Two of these side pieces hold a quadcopter's roof plate above its floor at the tail. Origin on the floor, midway between this piece's two floor holes; y runs along the craft, x outward.

Floor and roof each have 3.2 mm holes at y ±30, x 0. M3 screws come 5 mm up through the floor and 6 mm down through the roof. The roof must lie above the propeller blades, which reach 34 mm above the floor, and above power leads that bow up to about 32 mm. A propeller circle comes to within 9 mm outside the hole line. Inside, a connector flange comes to within 3 mm of it between y -1 and 15. Air must pass through to a warm transmitter.

In a tip-over the roof may push one piece with 70 N, along or across the craft. We build 400 craft, so 800 pieces a year.

Two posts joined by a web have the same section all the way up, so the piece is a slice of 6063-T6 extrusion. The round posts then need no milling. The year's 800 pieces use only about 30 m, so one press run has to be stocked for years.

The length is 35 mm, just above the blades and the leads. The posts are 6 mm thick, 60 mm apart, and tapped M3 at both ends to a thread depth of 7.5 mm. The web is 2.5 mm thick and passes the connector flange by 1.75 mm.

Milling opens the web into four triangles for air, between crossed braces 3.6 mm wide. Along the craft, 70 N puts 70 / cos 31.3° = 82 N on a brace of 9 mm², or 9 MPa. Across it, the two posts bend as cantilevers: 35 N x 35 mm / 19.9 mm³ = 62 MPa at the tapped foot, well under the alloy's yield.

The part in FreeCAD (millimetres):

```python
"""Tail truss."""

import math

import FreeCAD as App
import Part
from FreeCAD import Vector

M3 = 3
TAP_DRILL, TAP_DEPTH, DRILL_DEPTH = 2.5, 7.5, 9.5  # blind M3 holes in the posts
MOUTH = 0.3  # lead-in of the tapped holes
TAIL_FRONT = 46
TAIL_REAR = 106
POST_D = 6
TAIL_H, TAIL_WEB, TAIL_BLEND = 35, 2.5, 1.5
TAIL_CROSS = (0, 17.5, 46, 28)
BRACE, WINDOW_R = 3.6, 1.4
TAIL_SPAN = TAIL_REAR - TAIL_FRONT


def crossed_bay(centre, height, long, high):
    """Four triangular windows between two crossed braces."""
    slant = math.atan2(high, long)
    sin, cos = math.sin(slant), math.cos(slant)
    y_tip, y_corner = BRACE / 2 / sin, (high / 2 * cos - BRACE / 2) / sin
    z_tip, z_corner = BRACE / 2 / cos, (long / 2 * sin - BRACE / 2) / cos
    windows = []
    for side in (1, -1):
        for triangle in (
            [(side * y_tip, 0), (side * long / 2, -z_corner), (side * long / 2, z_corner)],
            [(0, side * z_tip), (-y_corner, side * high / 2), (y_corner, side * high / 2)],
        ):
            points = [Vector(-POST_D, centre + y, height + z) for y, z in triangle]
            window = Part.Face(Part.makePolygon(points + points[:1])).extrude(Vector(2 * POST_D, 0, 0))
            corners = [e for e in window.Edges if e.BoundBox.XLength > POST_D]
            windows.append(window.makeFillet(WINDOW_R, corners))
    return windows


def tapped_hole():
    """The room of a blind M3 hole that enters at z = 0 and runs down: lead-in, thread, and the drilled end."""
    point = TAP_DRILL / 2 / math.tan(math.radians(70))
    mouth = Part.makeCone(M3 / 2, M3 / 2 + MOUTH, MOUTH, Vector(0, 0, -MOUTH))
    thread = Part.makeCylinder(M3 / 2, TAP_DEPTH - MOUTH, Vector(0, 0, -TAP_DEPTH))
    drill = Part.makeCylinder(TAP_DRILL / 2, DRILL_DEPTH - TAP_DEPTH, Vector(0, 0, -DRILL_DEPTH))
    tip = Part.makeCone(0, TAP_DRILL / 2, point, Vector(0, 0, -DRILL_DEPTH - point))
    return mouth.multiFuse([thread, drill, tip])


def both_ends(places, length):
    """Where tapped holes enter the top and the bottom of posts."""
    return [
        App.Placement(Vector(x, y, z), App.Rotation(Vector(1, 0, 0), turn))
        for x, y in places
        for z, turn in ((length, 0), (0, 180))
    ]


def truss_section():
    web, end, post_r = TAIL_WEB / 2, TAIL_SPAN / 2, POST_D / 2
    # centre of a blend, seen from the centre of its post
    reach = post_r + TAIL_BLEND
    across = web + TAIL_BLEND
    along = math.sqrt(reach**2 - across**2)
    half_turn = math.atan2(along, across) / 2

    def blend_points(side):
        """A blend's ends on the web and on the post, with its middle between them."""
        return [
            Vector(side * web, end - along, 0),
            Vector(
                side * (across - TAIL_BLEND * math.cos(half_turn)),
                end - along + TAIL_BLEND * math.sin(half_turn),
                0,
            ),
            Vector(side * across * post_r / reach, end - along * post_r / reach, 0),
        ]

    right, left = blend_points(1), blend_points(-1)
    half = [
        Part.Arc(*right).toShape(),
        Part.Arc(right[2], Vector(0, end + post_r, 0), left[2]).toShape(),
        Part.Arc(*reversed(left)).toShape(),
        Part.LineSegment(left[0], Vector(-web, along - end, 0)).toShape(),
    ]
    other_half = [e.rotated(Vector(0, 0, 0), Vector(0, 0, 1), 180) for e in half]
    return Part.Face(Part.Wire(half + other_half))


truss = truss_section().extrude(Vector(0, 0, TAIL_H))
for window in crossed_bay(*TAIL_CROSS):
    truss = truss.cut(window)
for place in both_ends([(0, TAIL_SPAN / 2), (0, -TAIL_SPAN / 2)], TAIL_H):
    truss = truss.cut(tapped_hole().transformed(place.toMatrix()))

result = truss
Part.show(result)
```
